The left side of a delivery robot's tower carries the guides and drives of two sliding doors. Coordinates are y (to the rear) and z from the floor midway between the wheels. Its inner face is at x = 163, flush with a compartment; the side panel's ribs are at x = 196. It stands on a deck at z = 255, with an M6 post at (x 180, y −106) and M4 screws at x = 180, y = −150, −8 and 8. Two 370 mm rails, each with 15 holes for M3 screws at 25 mm pitch, are centred at z = 504.5, y = −148 and −56. Four screws hold each rail, 50 and 125 mm either side of its middle, and its two end holes take the screws of the end pads. Cross shafts in 16 mm bearings run at y = −88 and 4, z = 941; belt idlers on M5 screws sit below them at z = 278 and need tensioning. A gearbox screws on round the front shaft, 22 mm square. Sensors sit at (−35, 343.5) and (−28, 665.5), and their leads pass through a grommet in a 13 mm hole at (−28, 940). Shelves join with M4 screws at z = 304 and 584, y = −88 and 4, a top plate at z = 933, y = −148 and −56, and the cap at x = 183, y = −148, z = 949. Doors are driven with 60 N and pulled forward with 80 N. 1,500 a year.

Rails, bearings and idlers must agree with each other, so one plate carries them all and one laser program places them. It is 3 mm S235, zinc plated. The forward pull on a door acts in the plane of the plate, where it is stiffest.

Every flange turns outward, which leaves the inner face flat for the compartment. The foot flange sits on the deck and takes the post's screw. The short top flange carries the cap. The rear flange stiffens the tall edge and reaches x = 195.8, so it also backs the side panel's ribs when someone leans there.

Rail screws are tapped straight into the sheet: 3 mm holds six turns of M3. Bearing holes are reamed to 15.99 mm for a press fit, with a small lead-in. The idler holes are upright slots, 12 × 5.4 mm, so an idler slides down to tension its belt. Four windows, 36 × 220 mm, take out weight between the fixings.

The part in FreeCAD (millimetres):

```python
"""Left upright."""

import math

import FreeCAD as App
import Part
from FreeCAD import Vector

HALF_W = 202
WALL = 3
SIDES = (1, -1)
PANEL_TOP = 920
DOOR_TRAVEL = 295
HOOP_Z = 357
HOOP_H = 80
HOOP_X = {"lower": 182, "upper": 192}
TONGUE = 7
LEVEL_SCREW_Z = (304, 584, 933)
CAP_SEAT, CAP_SCREWS = 949, [(s * 183, y) for y in (-148, 100) for s in SIDES]
CHASSIS_T = 4
CASTER_H = 95
LEDGE_TOP = CASTER_H + CHASSIS_T
POST_H = 79
SHORT_POST_H = 69
TRAY_Z, TRAY_T = LEDGE_TOP + SHORT_POST_H, 4
TRAY_TOP = TRAY_Z + TRAY_T
DECK_Z, DECK_T = TRAY_TOP + POST_H, 4
DECK_TOP = DECK_Z + DECK_T
UPPER_POSTS = [(s * 180, y) for y in (-106, 106) for s in SIDES]
FRAME_X = 163
UPRIGHT_T = 3
RAIL_X = FRAME_X + UPRIGHT_T
UPRIGHT_Y, UPRIGHT_TOP, FOOT_X, FOOT_SCREWS, STRAP_SCREWS = (-165, 40), 957, 180, (-150,), (-8, 8)
RAIL_Y = {"lower": -148, "upper": -56}
MOTOR_SIDE = {"lower": 1, "upper": -1}  # the end switches sit on the other side
RAIL_PITCH = 25
RAIL_Z = HOOP_Z + DOOR_TRAVEL / 2
RAIL_HOLES = [RAIL_PITCH * k for k in range(-7, 8)]
RAIL_SCREWS = [RAIL_HOLES[k] for k in (2, 5, 9, 12)]
TEETH = 25
BELT_PITCH = 3
BELT_L = 1401
SHAFT_BEHIND = 60
SHAFT_Z = 941
IDLER_Z = SHAFT_Z - (BELT_L - TEETH * BELT_PITCH) / 2
BEARING_SEAT, GEARBOX_HOLES, SPACER = 15.99, 22, (63, 35, HOOP_X["upper"] - HOOP_X["lower"])
LEAD_IN = 0.3
SWITCH_HOLES = (-10, 10)
LEAD_BEHIND = 21
BUSHING_Z = 940
END_SWITCHES = {which: [(RAIL_Y[which] + LEAD_BEHIND, HOOP_Z - reach), (RAIL_Y[which] + 28, HOOP_Z + DOOR_TRAVEL + reach)]
                for which, reach in (("lower", HOOP_H / 2 - 12), ("upper", SPACER[1] / 2 - 4))}  # steel that moves with the door passes 2 mm over them
SHELF_SCREW_Y, ROOF_SCREW_Y = [y + SHAFT_BEHIND for y in RAIL_Y.values()], list(RAIL_Y.values())


def level(z):
    """Sketch in (x, y); extrudes upward."""
    return App.Placement(Vector(0, 0, z), App.Rotation())


def across(y):
    """Sketch in (x, z); extrudes toward the front."""
    return App.Placement(Vector(0, y, 0), App.Rotation(Vector(1, 0, 0), 90))


def along(x):
    """Sketch in (y, z); extrudes toward +x."""
    return App.Placement(Vector(x, 0, 0), App.Rotation(Vector(1, 1, 1), 120))


def rect(w, h, at, r):
    return outline(*[(u, v, r) for u, v in (
        (at[0] - w / 2, at[1] - h / 2), (at[0] + w / 2, at[1] - h / 2),
        (at[0] + w / 2, at[1] + h / 2), (at[0] - w / 2, at[1] + h / 2))])


def slot(length, w, at):
    """An upright slot."""
    (u, v), r, h = at, w / 2, (length - w) / 2
    a, b = Vector(u + r, v - h, 0), Vector(u + r, v + h, 0)
    c, d = Vector(u - r, v + h, 0), Vector(u - r, v - h, 0)
    return Part.Face(Part.Wire([
        Part.LineSegment(a, b).toShape(),
        Part.Arc(b, Vector(u, v + h + r, 0), c).toShape(),
        Part.LineSegment(c, d).toShape(),
        Part.Arc(d, Vector(u, v - h - r, 0), a).toShape(),
    ]))


def outline(*corners):
    """A polygon; a corner's third number is its radius."""
    points = [Vector(c[0], c[1], 0) for c in corners]
    bends = []
    for i, (corner, point) in enumerate(zip(corners, points)):
        if len(corner) == 3:
            r = corner[2]
            before = (points[i - 1] - point).normalize()
            after = (points[(i + 1) % len(points)] - point).normalize()
            half = before.getAngle(after) / 2
            middle = (before + after).normalize() * (r / math.sin(half) - r)
            reach = r / math.tan(half)
            bends.append([point + before * reach, point + middle, point + after * reach])
        else:
            bends.append([point])
    edges = []
    for i, bend in enumerate(bends):
        edges.append(Part.LineSegment(bends[i - 1][-1], bend[0]).toShape())
        if len(bend) == 3:
            edges.append(Part.Arc(*bend).toShape())
    return Part.Face(Part.Wire(edges))


def grid(w, h, at=(0, 0)):
    return [(at[0] + i * w / 2, at[1] + j * h / 2) for i in SIDES for j in SIDES]


def folded(points, t, r):
    """The section of a sheet whose middle runs through the points, bent at the inside radius r."""
    line = [Vector(p[0], p[1], 0) for p in points]
    ways = [(b - a).normalize() for a, b in zip(line, line[1:])]
    flanks = {1: [], -1: []}
    for point, before, after in zip(line, ways[:1] + ways, ways + ways[-1:]):
        mitre = Vector(0, 0, 1).cross(before + after) * (t / 2 / (1 + before.dot(after)))
        turn = before.cross(after).z
        for side, flank in flanks.items():
            corner = point + mitre * side
            flank.append((corner.x, corner.y) + ((r if turn * side > 0 else r + t,) if abs(turn) > 1e-6 else ()))
    return outline(*flanks[1], *reversed(flanks[-1]))


def pad(plane, sketch, amount):
    """Extrudes a sketch from a plane."""
    return sketch.extrude(Vector(0, 0, amount)).transformed(plane.toMatrix())


def holes(plane, d, at, depth):
    return [Part.makeCylinder(d / 2, depth, Vector(u, v, 0)).transformed(plane.toMatrix()) for u, v in at]


side = 1

(front, back), mid, t = UPRIGHT_Y, FRAME_X + UPRIGHT_T / 2, UPRIGHT_T
face, tab_y = along(side * mid - t / 2), CAP_SCREWS[0][1]
bent = lambda *points: folded([(side * u, v) for u, v in points], t, t)

plate = pad(face, outline((front, DECK_TOP + 2 * t), (back - 2 * t, DECK_TOP + 2 * t), (back - 2 * t, UPRIGHT_TOP, 5), (tab_y + 14, UPRIGHT_TOP, 5),
                          (tab_y + 14, CAP_SEAT - 2 * t), (front, CAP_SEAT - 2 * t)), t)
plate = plate.multiFuse([
    pad(across(back - 14), bent((mid, DECK_TOP + 20), (mid, DECK_TOP + t / 2), (FOOT_X + 10, DECK_TOP + t / 2)), back - 14 - front),
    pad(across(tab_y + 10), bent((mid, CAP_SEAT - 20), (mid, CAP_SEAT - t / 2), (192, CAP_SEAT - t / 2)), tab_y + 10 - front),
    pad(level(DECK_TOP + 12), bent((mid, back - 20), (mid, back - t / 2), (HALF_W - 2 * WALL - 0.2, back - t / 2)), PANEL_TOP + TONGUE - DECK_TOP - 12),
]).removeSplitter()

cuts = holes(level(DECK_TOP), 4.5, [(side * FOOT_X, y) for y in FOOT_SCREWS + STRAP_SCREWS], t)
cuts += holes(level(DECK_TOP), 6.6, UPPER_POSTS, t)
cuts += holes(level(CAP_SEAT - t), 5, [(side * CAP_SCREWS[0][0], tab_y)], t)
cuts += holes(face, 4.5, [(y, z) for y in SHELF_SCREW_Y for z in LEVEL_SCREW_Z[:2]] + [(y, LEVEL_SCREW_Z[2]) for y in ROOF_SCREW_Y], t)
for which, y in RAIL_Y.items():
    shaft = (y + SHAFT_BEHIND, SHAFT_Z)
    cuts += holes(face, 3, [(y, RAIL_Z + z) for z in (*RAIL_SCREWS, RAIL_HOLES[0], RAIL_HOLES[-1])], t)
    cuts += holes(face, BEARING_SEAT, [shaft], t)  # 16 N7 seat of an F688 bearing
    cuts.append(Part.makeCone(BEARING_SEAT / 2 + LEAD_IN, BEARING_SEAT / 2 - LEAD_IN, 2 * LEAD_IN,
                              Vector(side * RAIL_X, *shaft), Vector(-side, 0, 0)))
    cuts.append(pad(face, slot(12, 5.4, (shaft[0], IDLER_Z)), t))  # the idler slides down to tension the belt
    cuts += [pad(face, rect(36, 220, (shaft[0] - 3, z), 10), t) for z in (445, 780)]
    if side == MOTOR_SIDE[which]:
        cuts += holes(face, 3.6, grid(GEARBOX_HOLES, GEARBOX_HOLES, shaft), t)
    else:
        cuts += holes(face, 3, [(u, v + z) for u, v in END_SWITCHES[which] for z in SWITCH_HOLES], t)
        cuts += holes(face, 13, [(y + 28, BUSHING_Z)], t)

result = plate.cut(cuts).removeSplitter()
Part.show(result)
```
